A monitor arm swivels on a fixed upright tube. This part sits above it and keeps a spring washer pressed, so that the swivel has steady friction.

- Tube: Ø35 h9, nickel plated, with no shoulder or thread.
- Wave washer below: Ø36 to Ø47, pushing up with 80 N at its working height of 1.5 mm. The height is set at assembly.
- A lock with a hexagonal body turns with the monitor arm; its nearest corner passes 34 mm from the tube's axis.
- A cable leaves the tube 50 mm above the washer.
- A camera's boom is clamped on the tube's top end, from 287 mm above the washer.
- It must come off again for service, and have nothing that catches a sleeve or a cloth.
- One for each console, 50 a year.

The tube has no shoulder and the height is set at assembly, so the collar must clamp anywhere. A plain ring with one radial set screw does that against 80 N, and loosens with a key. Being closed, it comes off over the tube's top, once the boom and the cable are out of the way; the monitor arm has to leave by the same end.

It is turned from 6061-T6 bar and painted, with the bore, the thread and the underside masked: a powder coat of up to 0.1 mm a side would use up the bore's play, and the washer would wear through it. The bore is 35.2 mm, which slides over the plated tube. The outside is Ø53: it covers the Ø47 washer by 3 mm all round and stays 7.5 mm clear of the passing lock.

That leaves a wall of 8.9 mm. The M6 thread gets about one and a half diameters of length, and an 8 mm screw disappears in it.

The ring is 14 mm high, with the screw at half height, well below the cable. The ring's four edges are chamfered by 0.5 mm. The mouth of the screw hole is drawn sharp, and must be deburred so that no cloth catches on it.

The model, in FreeCAD:

```python
"""Retaining collar."""

import math
import FreeCAD as App
import Part
from FreeCAD import Vector

LEAD = 0.5  # lead-in chamfer of bores and spigots


def sin(degrees):
    return math.sin(math.radians(degrees))


def cos(degrees):
    return math.cos(math.radians(degrees))


def ring_section(inner, outer, z0, z1, edge):
    """The half section of a plain ring between two diameters."""
    a, b = inner / 2, outer / 2
    corners = [
        Vector(a + edge, 0, z0),
        Vector(b - edge, 0, z0),
        Vector(b, 0, z0 + edge),
        Vector(b, 0, z1 - edge),
        Vector(b - edge, 0, z1),
        Vector(a + edge, 0, z1),
        Vector(a, 0, z1 - edge),
        Vector(a, 0, z0 + edge),
    ]
    return Part.Face(Part.makePolygon(corners + corners[:1]))


UPPER_MAST_D = 35


def set_screw_holes(outer, z, angles, m=8):
    return [Part.makeCylinder(m / 2, outer / 2 + 1, Vector(0, 0, z), Vector(cos(a), sin(a), 0)) for a in angles]


RETAINER_SET = (90,)
RETAINER_D, RETAINER_HIGH = 53, 14


def retainer_holes():
    return set_screw_holes(RETAINER_D, RETAINER_HIGH / 2, RETAINER_SET, 6)


section = ring_section(UPPER_MAST_D + 0.2, RETAINER_D, 0, RETAINER_HIGH, LEAD)
collar = section.revolve(Vector(0, 0, 0), Vector(0, 0, 1), 360)
for hole in retainer_holes():
    collar = collar.cut(hole)

result = collar
Part.show(result)
```
